This casing closes the discharge end of a twin-screw compressor, holds the rotors' bearings there and leads oil and air out at up to 13 bar and 110 °C. Origin: male axis on the joint face; rotors lie toward +z.

- Female axis: x 99. Shafts: 57 and 47 mm.
- Port at z 0, corners R3.5: (18,-39) (27,-46) (39,-49) (75,-49) (85,-37) (96,-29) (79,-21) (77,-10) (69.5,-10) (66.5,-24) (59.5,-39) (48.5,-22) (45,-6) (37.5,-6) (35,-24).
- Bearings from z -25 outward: roller, 4 mm spacer, ball for thrust only; male 50×90×20, female 40×80×18. Male load: 6 kN radial, 2.5 kN axial.
- Housing: M12 at (-80,±33) (0,±87) (103,±74) (167,±31); 10 mm dowels at (-58,62) (143,-58), within 0.03.
- End cover, z -82: M8 at (-48,±27) (50,±49) (135,±34).
- Oil: feed (-84,0), return (170,0), 8 mm.
- Outlet: SAE 1 1/2 facing -x at (-20,-139,-49), M12 at 35.7 (y) × 69.9 (z); G1/4 probe opposite.
- Yearly: 300.

Bearings and port crowd into 82 mm of depth, and the air has to turn from the port down to a flange 139 mm below the axes. A cored passage does that, so the casing is sand cast in grey iron; at 300 a year a pattern pays. It parts at the joint face, and its outside has 2° of draft away from there.

The passage runs between the two bearings, where about 6 mm of iron is left beside the female one, and down a leg to the outlet. The roller bearings sit in bores of 90 and 80 mm. Further out these open by 0.4 mm, so the ball bearings cannot take radial load.

A 4.2 mm oilway crosses from the feed to an oil room behind each roller bearing. The return hole goes right through to the end cover.

The M8 threads are only 14 mm deep. One hole ends over the passage with 7.8 mm of iron left, which a shifted core would reduce.

The port departs from the outline asked for in one corner. At (77,-10) this would leave only 1.2 mm of iron beside the female shaft's hole, over the port's 13 mm depth. That is too thin for sand-cast iron: a pore or a slip in milling would let discharge air through to the bearings. So the corner stands at (75,-10), which leaves 2.5 mm with the same R3.5. It costs no flow, as the female rotor's flutes come no nearer than 28.9 mm to its axis.

The part in CadQuery (millimetres):

```python
"""Discharge casing."""

import math
import cadquery as cq


def corners_of(w, h, at=(0, 0)):
    return [(at[0] + x * w / 2, at[1] + y * h / 2) for x in (-1, 1) for y in (-1, 1)]


LENGTH = 1400
DECK = 95
G14 = (13.157, 1.337)
PITCH = {4: 0.7, 5: 0.8, 6: 1, 8: 1.25, 10: 1.5, 12: 1.75, 16: 2}
CLEAR = {4: 4.5, 5: 5.5, 6: 6.6, 8: 9, 10: 11, 12: 13.5, 16: 18.5}
DRILL_POINT = 140
TWIST_POINT = 118
DRAFT, CAST_ROUND, STOCK, HEAVY_STOCK = 2, 4, 3, 4
PIPE_Z = 214
CENTRES = 99
MALE_R = 70
BARREL_R = 57.5
FLANGE_RIM = 30
CASING_FLANGE = 28
CASING_WALL = 25
CASING_L = 82
BEARING_WALL = 20
NU210 = (50, 90, 20)
NU208 = (40, 80, 18)
SPACER_L = 4
THRUST_RELIEF = 0.4  # the four-point bearings stand free of their bores, and carry only the thrust, either way
DISCHARGE_BEARINGS = [(0, NU210), (CENTRES, NU208)]
SHOULDER = 7
LAND_PLAY = 0.3
OIL_ROOM = 6
SEAT_LEDGE = 4
LEAD_IN = 1
CASING_BOLTS = [(x, side * y) for x, y in ((-80, 33), (0, 87), (103, 74), (167, 31)) for side in (-1, 1)]
COVER_BOLTS = [(x, side * y) for x, y in ((-48, 27), (50, 49), (135, 34)) for side in (-1, 1)]
DOWELS = [(-58, 62), (143, -58)]
DOWEL = (10, 30)
FEED_X = -84
RETURN_X = 170
GALLERY_D = 8
OILWAY_D, OILWAY_OFF, OILWAY_PLUG, JET = 4.2, 3.5, (10, 1), (5, 5, 1.8)  # jet: thread, length, bore
JET_X = FEED_X + 8
CASING_PLUG_X = 1 - MALE_R - FLANGE_RIM
DISCHARGE_OILWAY_Z = OILWAY_OFF - CASING_WALL
PORT_X, PORT_Z, PORT_BORE, PORT_DEEP_CUT, PORT_ROUND, PORT_FACE, PROBE_FACE = 53, -49, 38, 13, 3.5, -20, 92
PORT_OUTLINE = [(18, -39), (27, -46), (39, -49), (75, -49), (85, -37), (96, -29), (79, -21), (75, -10), (69.5, -10), (66.5, -24), (59.5, -39), (48.5, -22), (45, -6), (37.5, -6), (35, -24)]  # (75, -10) is drawn back from (77, -10), to leave 2.5 of iron beside the female shaft's hole
SAE_BOLTS = (69.9, 35.7)
SAE_FLANGE = (94, 68)
MOTOR_H = 200
MOUNT_H = 50
CRADLE_T = 8
AXIS_Z = DECK + MOUNT_H + CRADLE_T + MOTOR_H
X, Y, Z = cq.Vector(1, 0, 0), cq.Vector(0, 1, 0), cq.Vector(0, 0, 1)


def block(xs, ys, zs):
    return cq.Workplane("XY", origin=(min(xs), min(ys), min(zs))).box(*(abs(b - a) for a, b in (xs, ys, zs)), centered=False)


def outline(*corners):
    """A polygon; a corner with a third number is rounded to that radius."""
    face = cq.Face.makeFromWires(cq.Wire.makePolygon([cq.Vector(*corner[:2]) for corner in corners], close=True))
    for u, v, radius in (corner for corner in corners if len(corner) == 3):
        nearest = min(face.Vertices(), key=lambda vertex: (vertex.Center() - cq.Vector(u, v)).Length)
        face = face.fillet2D(radius, [nearest])
    return face


def turned(*profile, x=0):
    """A profile of (radius, z), revolved about z or its parallel at x."""
    return cq.Workplane("XZ", origin=(x, 0, 0)).polyline(profile).close().revolve(360, (0, 0, 0), (0, 1, 0))


def tapered(face, root, tip, rounded=0):
    """A cast boss that has this outline at its tip, and widens by the draft toward its root."""
    boss = cq.Workplane(obj=face).extrude(root - tip, taper=-DRAFT).translate((0, 0, tip))
    return boss.faces("<Z").edges().fillet(rounded) if rounded else boss


def blend(casting, boss, radius=CAST_ROUND):
    """Adds a boss to a casting, with a fillet where they meet."""
    edges = cq.Compound.makeCompound(casting.edges().vals() + boss.edges().vals())

    def is_seam(edge):
        return edges.distance(cq.Vertex.makeVertex(*edge.positionAt(0.5).toTuple())) > 0.01

    return casting.union(boss).edges().filter(is_seam).fillet(radius)


def level(places, z, plane=cq.Plane.XY()):
    """Places on a plane as points, z above it."""
    return [plane.toWorldCoords((x, y, z)) for x, y in places]


def holes(mouths, way, d, depth, finished=0, wide=0, seat=0, angle=DRILL_POINT):
    """Like holes, drilled d from their mouths along a way; a thread or a reamed size (wide) goes as deep as finished."""
    r = d / 2
    hole = turned((0, 0), (r, 0), (r, depth), (0, depth + r / math.tan(math.radians(angle / 2))))
    if finished:
        hole = hole.union(cq.Workplane("XY").circle(wide / 2).extrude(finished))
    if seat:  # a spot face at the mouth
        hole = hole.union(cq.Workplane("XY").circle(seat / 2).extrude(-2 * HEAVY_STOCK))
    return [hole.val().moved(cq.Location(cq.Plane(cq.Vector(mouth), Y, way))) for mouth in mouths]


def taps(mouths, way, size, finished, depth=None, seat=0):
    d, pitch = size if isinstance(size, tuple) else (size, PITCH[size])
    return holes(mouths, way, round(d - pitch + 0.01, 1), depth or finished + math.ceil(2 * pitch), finished, d, seat)


def oval(male_r, female_r):
    """Two circles on the rotors' axes, and their tangents."""
    lean = (male_r - female_r) / CENTRES
    rise = math.sqrt(1 - lean**2)
    plan = (
        cq.Workplane("XY")
        .moveTo(male_r * lean, male_r * rise)
        .threePointArc((-male_r, 0), (male_r * lean, -male_r * rise))
        .lineTo(CENTRES + female_r * lean, -female_r * rise)
        .threePointArc((CENTRES + female_r, 0), (CENTRES + female_r * lean, female_r * rise))
        .close()
    )
    return cq.Face.makeFromWires(plan.val())


def merged(first, second, radius):
    """Two outlines as one, with a radius where they cross."""
    plan = first.fuse(second).clean().Faces()[0]
    crossings = [corner for corner in plan.Vertices() if max(face.outerWire().distance(corner) for face in (first, second)) < 0.01]
    return plan.fillet2D(radius, crossings)


def joint_outline():
    return oval(MALE_R + FLANGE_RIM, BARREL_R + FLANGE_RIM)


def cover_outline():
    """With a rib round the return gallery."""
    rib = outline((RETURN_X - 25, -17), (RETURN_X + 12, -10, 9), (RETURN_X + 12, 10, 9), (RETURN_X - 25, 17))
    return merged(oval(NU210[1] / 2 + BEARING_WALL, NU208[1] / 2 + BEARING_WALL), rib, 8)


def seat_profile(bearing, rotor_face, floor, mouth):
    """The shaft's passage, an oil room behind the bearing, its H7 seat and a lead-in."""
    land, r, way = (bearing[0] + SHOULDER + LAND_PLAY) / 2, bearing[1] / 2, math.copysign(1, mouth - floor)
    room = floor - way * OIL_ROOM
    return [(land, rotor_face), (land, room), (r - SEAT_LEDGE, room), (r - SEAT_LEDGE, floor), (r, floor), (r, mouth - way * LEAD_IN), (r + LEAD_IN, mouth)]


def oilway(face, z):
    """Across the feed gallery, through a jet, to the oil rooms of both bearings; a plug shuts its mouth."""
    return [
        *taps([(face, 0, z)], X, OILWAY_PLUG, 10, JET_X - face - 1, seat=12),
        *taps([(JET_X - 1, 0, z)], X, JET[0], JET[1] + 3),
        *holes([(JET_X, 0, z)], X, OILWAY_D, CENTRES - 22 - JET_X),
    ]


OUTLET_DROP = PIPE_Z - AXIS_Z
PORT = cq.Plane(cq.Vector(0, OUTLET_DROP, PORT_Z), Y, X)
PORT_THROAT, PORT_PAD_TOP = ((45, -38), 18), OUTLET_DROP + SAE_FLANGE[1] / 2 + 3


def casing_pattern():
    """As cast, with its joint face on the parting; a leg leads down to the discharge flange."""
    low, high, face, side = OUTLET_DROP - SAE_FLANGE[1] / 2, OUTLET_DROP + SAE_FLANGE[1] / 2, PORT_FACE - STOCK, PROBE_FACE - 6
    web = outline((face - 11, -60), (face - 11, high - 12, 10), (60, high - 12, 10), (60, -60))
    leg = outline((20, -30, 5), (20, high - 4, 10), (0, high - 4, 5), (0, low + 2, 5), (side, low + 2, 25), (side, -30, 5))
    flange = outline((face, high, 5), (face, low, 5), (11, low, 5), (11, high, 5))
    probe_x, probe_y = PROBE_FACE + STOCK - 10, OUTLET_DROP
    probe = outline((probe_x - 10, probe_y - 15, 4), (probe_x + 10, probe_y - 15, 4), (probe_x + 10, probe_y + 15, 4), (probe_x - 10, probe_y + 15, 4))

    casting = tapered(merged(joint_outline(), web, 8), HEAVY_STOCK, -CASING_FLANGE - 2, rounded=3)
    casting = blend(casting, tapered(cover_outline(), -CASING_FLANGE, -CASING_L - HEAVY_STOCK))
    casting = blend(casting, tapered(leg, HEAVY_STOCK, 3 - CASING_L, rounded=CAST_ROUND))
    casting = blend(casting, tapered(flange, HEAVY_STOCK, PORT_Z - SAE_FLANGE[0] / 2 - 1, rounded=CAST_ROUND), radius=3)
    return blend(casting, tapered(probe, HEAVY_STOCK, PORT_Z - 16, rounded=3), radius=3)


def casing_core():
    """From the port, between the bearings and down the leg."""
    floor, half = OUTLET_DROP - PORT_BORE / 2 - 3, 22
    plan = outline((PORT_X, -15, 8), (PORT_X - half, -47, 15), (PORT_X - half, floor, 8), (PORT_X + half, floor, 15), (PORT_X + half, -47, 15))
    core = cq.Workplane(obj=plan).extrude(-10 - (PORT_Z - 7)).translate((0, 0, PORT_Z - 7)).faces("|Z").edges().fillet(CAST_ROUND)
    start = PORT_FACE - 3 * HEAVY_STOCK
    branch = cq.Workplane(PORT).workplane(offset=start).circle(PORT_BORE / 2).extrude(PORT_X + half - 1 - start).faces(">X").edges().fillet(10)
    throat = cq.Workplane("XY", origin=(*PORT_THROAT[0], -20)).circle(PORT_THROAT[1] / 2).extrude(20 + 2 * HEAVY_STOCK)
    return core.union(branch).union(throat)


def discharge_port():
    return outline(*[(*corner, PORT_ROUND) for corner in PORT_OUTLINE])


THRUST_BORES = [(x, outside + THRUST_RELIEF, -CASING_WALL - width - SPACER_L / 2) for x, (_, outside, width) in DISCHARGE_BEARINGS]  # axis, diameter, floor

CASING_HOLES = [
    # dowels
    *holes(level(DOWELS, 0), -Z, DOWEL[0] - 0.2, CASING_FLANGE + 4, CASING_FLANGE + 4, DOWEL[0] + 0.02),
    # end cover screws
    *taps(level(COVER_BOLTS, -CASING_L), Z, 8, 14),  # one of them ends over the discharge passage
    # flange screws
    *taps(level(corners_of(*SAE_BOLTS[::-1]), PORT_FACE, PORT), X, 12, 20),
    # probe port
    *taps(level([(0, 0)], PROBE_FACE, PORT), -X, G14, 20, 23),
    *oilway(CASING_PLUG_X, DISCHARGE_OILWAY_Z),
]
CASING_DRILLINGS = [
    # casing screws
    *holes(level(CASING_BOLTS, -CASING_FLANGE), Z, CLEAR[12], CASING_FLANGE + 1, seat=20, angle=TWIST_POINT),
    # feed gallery
    *holes([(FEED_X, 0, 0)], -Z, GALLERY_D, -DISCHARGE_OILWAY_Z, angle=TWIST_POINT),
    # return gallery
    *holes([(RETURN_X, 0, 0)], -Z, GALLERY_D, CASING_L + HEAVY_STOCK, angle=TWIST_POINT),
]

casing = (
    casing_pattern()
    .cut(casing_core())
    .cut(block((-LENGTH, LENGTH), (-LENGTH, LENGTH), (0, LENGTH)))
    .cut(block((-LENGTH, LENGTH), (-MALE_R, MALE_R), (-CASING_L, -2 * CASING_L)))
    .cut(block((PORT_FACE, -LENGTH), (PORT_PAD_TOP, -LENGTH), (0, -2 * CASING_L)))
    .cut(block((PROBE_FACE, LENGTH), (OUTLET_DROP + 20, -LENGTH), (0, -2 * CASING_L)))
)
for x, bearing in DISCHARGE_BEARINGS:
    casing = casing.cut(turned((0, 0), *seat_profile(bearing, 0, -CASING_WALL, -CASING_L), (0, -CASING_L), x=x))
for x, d, floor in THRUST_BORES:
    casing = casing.cut(cq.Workplane("XY", origin=(x, 0, -CASING_L)).circle(d / 2).extrude(floor + CASING_L))
casing = casing.cut(cq.Workplane(obj=discharge_port()).extrude(-PORT_DEEP_CUT))
for hole in CASING_HOLES + CASING_DRILLINGS:
    casing = casing.cut(hole)

result = casing
```
